- Keeps loose leads off a spindle shaft's turning tail, and carries two sensors.
- Datum: the mounting face; distances run rearward, angles from the top, anticlockwise seen from the rear.
- Turning parts: 41 mm diameter to 8.5 mm, 38 mm to 25.5 mm, 25 mm to 27 mm, 18.5 mm to 43 mm; behind that nothing over 16 mm.
- Fixings: three M3 threads at 29.5 mm radius, at 60, 180 and 300 degrees.
- Keep clear on the face: lead holes of 7 mm at 30 mm radius (100 and -95 degrees) and an earth screw at 31 mm (145 degrees).
- Encoder head: 22 mm wide, 10 mm high, at -135 degrees, reaching in to the 41 mm wheel.
- Sensors: M8 x 1, at 33.5 and 48 mm, both at -140 degrees, faces 9.7 and 8.75 mm from the axis.
- A key must reach the shaft at 11 mm, 80 degrees.
- Room: 74 mm diameter, 66 mm beyond 40 mm; ends at 55 mm.
- 300 a year.

A plain tube does most of this: 46 mm outside, with leads tied round it. The front bore is 43 mm, 1 mm clear of the largest wheel, and leaves a 1.5 mm wall. At 28 mm, just past the shaft's end, the bore drops to 28 mm. The wall there is 9 mm, enough thread to hold and set both M8 sensors.

The 3 mm flange is 68 mm across. Three flats, 23.5 mm from the axis, cut it down to three feet at the screws. A full flange would cover the lead holes and the earth screw.

A window 23 mm wide and 11 mm high passes the encoder head. A 6 mm hole at 80 degrees lets the key in. The length is 54.5 mm, short of the end wall.

It carries hardly any load, so it is turned from 6061 bar, milled, drilled and anodised.

The part in OpenSCAD (millimetres):

```openscad
// Guard. The origin lies in the mounting face, z runs rearward and x points to the top.
// SHAFT_END and the names in _Z are stations from the spindle's nose; FLOOR_Z is the mounting face.

$fn = 96;

EDGE = 0.4;  // chamfer on turned edges
eps = 0.01;

FLOOR_Z = 257;
SHAFT_END = 284;
PROXIMITY_THREAD_D = 8;
GUARD_SCREW_HOLE = 3.4;
SIDE_Z = 268;
SIDE_ANGLE = 80;
HEAD_ANGLE = -135;
HEAD_W = 22;
HEAD_H = 10;
GUARD_D = 46;
GUARD_L = 54.5;
GUARD_FLANGE = 68;
GUARD_T = 3;
GUARD_FLAT_R = 23.5;
GUARD_R = 29.5;
GUARD_ANGLES = [60, 180, 300];
SIGHT_D = 6;
DRAW_SENSOR_Z = 290.5;
HOME_SWITCH_Z = 305;
PROXIMITY_ANGLE = -140;
GUARD_BORE_D = 43;
GUARD_BORE_L = SHAFT_END + 1 - FLOOR_Z;
GUARD_MOUTH_D = 28;

module polar(z, angle = 0, r = 0) {
    rotate([0, 0, angle]) translate([r, 0, z]) children();
}

// A hole from the axis outward through the round.
module radial_drill(d, z, angle) {
    polar(z, angle) rotate([0, 90, 0]) cylinder(d = d, h = GUARD_D / 2 + eps);
}

// Half section of the turned piece.
module section() {
    polygon([
        // outside
        [GUARD_FLANGE / 2 - EDGE, 0],
        [GUARD_FLANGE / 2, EDGE],
        [GUARD_FLANGE / 2, GUARD_T],
        [GUARD_D / 2, GUARD_T],
        [GUARD_D / 2, GUARD_L - EDGE],
        [GUARD_D / 2 - EDGE, GUARD_L],
        // inside
        [GUARD_MOUTH_D / 2 + EDGE, GUARD_L],
        [GUARD_MOUTH_D / 2, GUARD_L - EDGE],
        [GUARD_MOUTH_D / 2, GUARD_BORE_L + EDGE],
        [GUARD_MOUTH_D / 2 + EDGE, GUARD_BORE_L],
        [GUARD_BORE_D / 2, GUARD_BORE_L],
        [GUARD_BORE_D / 2, EDGE],
        [GUARD_BORE_D / 2 + EDGE, 0]
    ]);
}

module guard() {
    difference() {
        rotate_extrude() section();

        // flats leave three feet of the flange
        for (angle = [0, 120, 240])
            polar(-eps, angle, GUARD_FLAT_R)
                translate([0, -GUARD_FLANGE / 2, 0])
                    cube([GUARD_FLANGE, GUARD_FLANGE, GUARD_T + 2 * eps]);

        for (angle = GUARD_ANGLES)
            polar(-eps, angle, GUARD_R)
                cylinder(d = GUARD_SCREW_HOLE, h = GUARD_T + 2 * eps);

        // window for the encoder head
        polar(0, HEAD_ANGLE)
            translate([0, -(HEAD_W + 1) / 2, -eps])
                cube([GUARD_FLANGE, HEAD_W + 1, HEAD_H + 1 + eps]);

        radial_drill(SIGHT_D, SIDE_Z - FLOOR_Z, SIDE_ANGLE);

        for (z = [DRAW_SENSOR_Z, HOME_SWITCH_Z])
            radial_drill(PROXIMITY_THREAD_D, z - FLOOR_Z, PROXIMITY_ANGLE);
    }
}

guard();
```
